- An infrared distance sensor looks sideways out of each flank of a pool robot. This part is the pane in front of it and holds it in the flank's cover.
- Cover: 3 mm thick, with a hole of 29.6 x 15.2 mm, corners of 2.6. The part goes in from outside and is bonded.
- Sensor: a potted block, 26 x 12 x 14 mm, that looks out through its 26 x 12 face, with corners of 2. It is bonded in from behind.
- A trim plate, 1.8 mm thick, lies on the cover above the part and at both its ends, in a notch 32 mm wide. The pane mustn't stand above it.
- Infrared light must pass; the sensor shouldn't be seen from outside.
- Water to 2.5 m, pool chemicals, sun.
- Two a robot, 40,000 a year.

Polycarbonate can be tinted nearly black and still pass infrared, and it is tough enough for a flank that rubs along pool walls. The shape is a shallow cup, which injection moulds with a plain core.

The pane is 31 x 16 mm and 1.5 thick. Its rim overlaps the cover's hole by about 0.7 mm at the ends and 0.4 at top and bottom, so it stops against the outer face and can't be pushed through. It stays 0.3 mm below the trim plate.

Behind the rim, a body of 29.5 x 15.1 mm fits the hole with 0.1 mm to spare, enough for a film of adhesive. It reaches 9 mm in, well past the 3 mm cover, because the sensor needs a long seat to look out square. The pocket is 26.1 x 12.1 mm at the pane and widens slightly toward its mouth, so the sensor slides in with its adhesive and lies flat on the pane.

The part in CadQuery (millimetres):

```python
"""Side window. z = 0 lies on the outer face of the flank's cover, and z points out of it; the sensor is bonded in from behind."""

import math
import cadquery as cq

UP = (0, 0, 1)
DOWN = (0, 0, -1)
LEFT = (1, 0, 0)
FINE = 0.6
SWEEP_T = 1.8
WINDOW_W = 31
WINDOW_H = 16
SENSOR_W = 26
SENSOR_H = 12


def lean(length, angle=FINE):
    """What a drafted face gains over that length."""
    return length * math.tan(math.radians(angle))


def pad(w, l, r, at, length, way=UP, angle=FINE):
    """A drafted block, w by l at its root with corners of r, that narrows along way. w lies along x."""
    outline = cq.Sketch().rect(w, l).vertices().fillet(r)
    return cq.Workplane(cq.Plane(at, LEFT, way)).placeSketch(outline).extrude(length, taper=angle)


def sensor_pocket(deep):
    more = 0.1 + 2 * lean(deep)
    return pad(SENSOR_W + more, SENSOR_H + more, 2, (0, 0, -deep), deep)


window = (
    pad(WINDOW_W, WINDOW_H, 2.6, (0, 0, 0), SWEEP_T - 0.3)
    .union(pad(WINDOW_W - 1.5, WINDOW_H - 0.9, 2.6, (0, 0, 0), 9, DOWN))
    .cut(sensor_pocket(9))
)

result = window
```
